Design the small gear that drives an unmanned helicopter's main rotor at 9:1. It sits on a motor shaft that points down into a support bearing; measure upwards from that bearing's top face.

The shaft is 10 mm across, with a flat 1 mm deep from 1 to 18 mm. The mating wheel is acetal, with 126 teeth, module 1.5, 20 degrees and a profile shift of -0.3. Its teeth stand from 17 to 41 mm, and the axes are 105.4 mm apart. A deck starts at 50 mm, with a 52 mm hole round the shaft.

The motor turns at 10,800 rpm and gives 4.4 N m continuously, 7 N m at peak. The mesh is greased but open to dust. The wheel may wear, but this gear should outlast several. Yearly need: 200.

A ratio of 9:1 against 126 teeth gives 14 teeth. Unshifted, so few would be undercut, so I shift the profile by +0.3, which matches the wheel's -0.3 and thickens the roots. The tip diameter is 24.9 mm.

The teeth are 28 mm long and overlap the wheel by 2 mm at each end, so the soft wheel wears evenly over its full width. Peak tooth force is 7 / 0.0105 = 670 N, light for 42CrMo4. Dust is the real enemy, so the teeth are induction hardened.

Below the teeth a 13 mm long hub takes two M4 set screws onto the shaft's flat. It is 18 mm across, just under the 18.15 mm root circle, so the hob can run out over it. The bore is ground to 10.03 mm for retaining compound. At 7 N m the bond sees 1,400 N on about 1,180 mm², or 1.2 MPa, and the screws back it up.

The part in CadQuery (millimetres):

```python
"""Pinion. z is up; z = 0 is the hub's lower face, 2 mm above the support bearing's top face."""

import math
import cadquery as cq

LEAD_IN = 0.5
BOND = 0.03
MODULE = 1.5
PINION_TEETH = 14
SHIFT = 0.3
BACKLASH = 0.12
MOTOR = dict(d=80, length=70, base=10, pilot=26, circle=42, screw=4, shaft=10, reach=70, flat=(46, 63))
PINION_HUB = (18, 13)
PINION_W = 28
PINION_SCREWS = (3.5, 9.5)


def polar(r, degrees):
    return r * math.cos(math.radians(degrees)), r * math.sin(math.radians(degrees))


def snug(d):
    """The bore in which a shaft of this diameter is bonded."""
    return round(d + BOND, 2)


def gear_profile(plane, teeth, shift):
    """Involute teeth of 20 degrees, the first on +x."""
    pressure = math.radians(20)
    pitch_r = MODULE * teeth / 2
    base, tip, root = pitch_r * math.cos(pressure), pitch_r + MODULE * (1 + shift), pitch_r - MODULE * (1.25 - shift)
    involute = lambda a: math.tan(a) - a
    half = lambda r: math.degrees((MODULE * (math.pi / 2 + 2 * shift * math.tan(pressure)) - BACKLASH) / 2 / pitch_r + involute(pressure) - involute(math.acos(min(base / r, 1))))
    low = max(base, root)
    mid = (low + tip) / 2
    profile = plane.moveTo(*polar(low, -half(low)))
    for k in range(teeth):
        a, b = 360 * k / teeth, 360 * (k + 1) / teeth
        profile = (
            profile
            .threePointArc(polar(mid, a - half(mid)), polar(tip, a - half(tip)))
            .lineTo(*polar(tip, a + half(tip)))
            .threePointArc(polar(mid, a + half(mid)), polar(low, a + half(low)))
            .lineTo(*polar(root, a + half(low)))
            .lineTo(*polar(root, b - half(low)))
            .lineTo(*polar(low, b - half(low)))
        )
    return profile.close()


def through(d, start, end):
    """A bore along z with a lead-in at both ends."""
    return (
        cq.Workplane("XZ")
        .polyline([(0, start), (d / 2 + LEAD_IN, start), (d / 2, start + LEAD_IN), (d / 2, end - LEAD_IN), (d / 2 + LEAD_IN, end), (0, end)])
        .close()
        .revolve(360, (0, 0), (0, 1))
    )


def make_pinion():
    hub_d, hub_l = PINION_HUB
    teeth = gear_profile(cq.Workplane("XY", origin=(0, 0, hub_l)), PINION_TEETH, SHIFT).extrude(PINION_W)
    hub = cq.Workplane("XY").circle(hub_d / 2).extrude(hub_l)
    screws = cq.Workplane("YZ").pushPoints([(0, z) for z in PINION_SCREWS]).circle(4 / 2).extrude(hub_d)
    return hub.union(teeth).cut(through(snug(MOTOR["shaft"]), 0, hub_l + PINION_W)).cut(screws)


result = make_pinion()
```
